Design the pin that joins a hydraulic lift cylinder to its mounting in a pallet truck; there is one at each end of the cylinder, 400 a year. The cylinder's eye is 30 mm wide with a 25 mm bore. It sits between two plates 15.88 mm thick, also bored 25, with 0.5 mm free on each side, so the stack is 62.8 mm over all. The thrust is 15.5 kN at rated load and 22.5 kN when the relief valve opens. The cylinder rocks by about 1.5 degrees during a lift. Service staff must be able to draw the pin with hand tools.

Bending decides, not shear. At 22.5 kN each plate takes 11.25 kN, about 16 mm from where half the eye's load acts. That is 179 N m on a 24.95 mm pin, or 118 MPa; shear is only 23. Quenched and tempered 42CrMo4 carries this with room to spare and resists wear from the rocking, which is too small to need a bush.

The diameter is 0.05 under the bores, so the pin slides in by hand. A head 31 in diameter and 3 thick stops it on one side, and a circlip in a 23.9 mm groove on the other. The groove starts 0.5 mm beyond the stack for end play, and lies outside the plates, where there is no bending. A further 2.5 mm of shaft backs the ring, and a 1 mm chamfer leads the pin in. It is turned in one piece and oiled.

The part in CadQuery (millimetres):

```python
"""Cylinder pin."""

import cadquery as cq

T16 = 15.88
LEAD_IN = 0.5  # chamfer of bores and shaft ends
SLIP = 0.05  # play of a pin in its bore or bush, taken off the pin
BIG_PIN = 25
CIRCLIP = {25: (23.9, 1.2, 1.3)}  # DIN 471 groove, ring, groove width
PIN_HEAD, PIN_RIM, PIN_TAIL, END_PLAY = 3, 3, 2.5, 0.5
CYL_EYE_W = 30
LUG_Y = CYL_EYE_W / 2 + 0.5 + T16 / 2


def pin_profile(d, grip):
    """A headed pin with a circlip groove, from under its head at z = 0 down; grip is what it spans."""
    r, (groove, _, width) = (d - SLIP) / 2, CIRCLIP[d]
    seat = -grip - END_PLAY
    end, head = seat - width - PIN_TAIL, d / 2 + PIN_RIM
    return [
        (0, end), (r - 1, end), (r, end + 1), (r, seat - width),
        (groove / 2, seat - width), (groove / 2, seat), (r, seat), (r, 0),
        (head, 0), (head, PIN_HEAD - LEAD_IN), (head - LEAD_IN, PIN_HEAD), (0, PIN_HEAD),
    ]


profile = pin_profile(BIG_PIN, 2 * LUG_Y + T16)

result = cq.Workplane("XZ").polyline(profile).close().revolve(360, (0, 0, 0), (0, 1, 0))
```
